A transparent robot fish opens and shuts its mouth with no motor: only the passing water moves the lower jaw. Datum: the jaw's pivot axis.

- Pivot: a fixed 2.4 mm bar across the head. The cheeks leave 33 mm between them there.
- Shut, 8 degrees up from the middle position, the jaw meets the head's mouth edge, 6.3 mm below the pivot. The head's front is 27.5 mm ahead.
- Open, 7 degrees down, it lands on a fixed cross plate, whose front edge is 3.9 mm behind the pivot and 7.2 to 8.7 mm below it.
- A disc turns behind the chin. Its rim comes to 1.8 mm behind the pivot, 12 to 16 mm below it.
- The jaw should weigh under 0.1 g in water, and must not scoop up water.
- Fresh water, up to 28 °C. 20,000 a year.

Weight in water decides the material. The jaw holds about 1 cm³ of plastic. In PC at 1.20 g/cm³ that would weigh 0.2 g under water, while clear PS, at 1.05 or less, weighs 0.05. Moulding gives the tray shape and both pivots at once.

The walls are 1.5 mm at the floor and thin out upward. They rise at the rear into two lugs with 2.6 mm holes, 0.2 mm over the bar, so the jaw swings freely. Over the lugs it is about 30 mm wide, clear of the cheeks.

The lip lies 10 mm below the pivot, so that 8 degrees of lift brings it to the mouth edge. The lugs' rear edges come to the cross plate after 7 degrees.

The floor ends 3.2 mm ahead of the pivot and stays 3.3 mm from the disc with the mouth open. Five 4.4 mm holes let the water through.

The model, in CadQuery:

```python
"""Jaw, in its middle position. The nose points to -y and z is up; the pivot axis runs along x at y = -17.8, z = -8.5."""

import math
import cadquery as cq

WALL = 1.2
DEEP_DRAFT = 0.6  # polished faces over 10 deep
SEAM_X = 32.4
MOUTH_Z = -14.8
LIP = (5.5, -45.3, MOUTH_Z)
BAR_Y, BAR_Z, BAR_D = -17.8, -8.5, 2.4
JAW_Z, JAW_LIP_Z, JAW_WALL = -22.3, -18.5, 1.5
JAW_CHIN, JAW_HEEL = (5.2, -43.6), (15.1, -22.3)
JAW_HEEL_Z, JAW_LUG_R, JAW_FLOOR_REAR = -15.5, 2.6, -21
JAW_RAKE = 0.3  # of its rear edge, which lands on the cross plate when the mouth is open
JAW_HOLE_D, JAW_HOLES = 4.4, [(-3.4, -35.6), (3.4, -35.6), (-7.3, -28), (0, -28), (7.3, -28)]


def slope(angle):
    return math.tan(math.radians(angle))


def symmetric(half):
    """Closes a half outline by its mirror image in x."""
    return [*half, *[(-x, y) for x, y in reversed(half) if x]]


plan = symmetric([JAW_CHIN, JAW_HEEL, (JAW_HEEL[0], 0)])
outside = (
    cq.Workplane("XY", origin=(0, 0, JAW_Z))
    .polyline(plan).close()
    .extrude(-JAW_Z, taper=DEEP_DRAFT)
)
inside = (
    cq.Workplane("XY")
    .polyline(plan).close()
    .offset2D(-(JAW_WALL + JAW_Z * slope(DEEP_DRAFT)), "intersection")
    .extrude(JAW_Z, taper=DEEP_DRAFT)
)

# low at the lip, rising to the pivot lugs
side = (
    cq.Workplane("YZ")
    .moveTo(LIP[1], JAW_Z)
    .lineTo(BAR_Y + JAW_LUG_R + JAW_RAKE, JAW_Z)
    .lineTo(BAR_Y + JAW_LUG_R, BAR_Z)
    .threePointArc((BAR_Y, BAR_Z + JAW_LUG_R), (BAR_Y - JAW_LUG_R, BAR_Z))
    .lineTo(JAW_HEEL[1], JAW_HEEL_Z)
    .lineTo(JAW_CHIN[1], JAW_LIP_Z)
    .lineTo(LIP[1], JAW_LIP_Z)
    .close()
    .moveTo(BAR_Y, BAR_Z).circle(BAR_D / 2 + 0.1)
    .extrude(SEAM_X, both=True)
)

# floor with its drain holes
floor = (
    cq.Workplane("XY", origin=(0, 0, JAW_Z))
    .polyline(symmetric([JAW_CHIN, JAW_HEEL, (JAW_HEEL[0], JAW_FLOOR_REAR)])).close()
    .pushPoints(JAW_HOLES).circle(JAW_HOLE_D / 2)
    .extrude(WALL)
)

result = outside.cut(inside).intersect(side).union(floor)
```
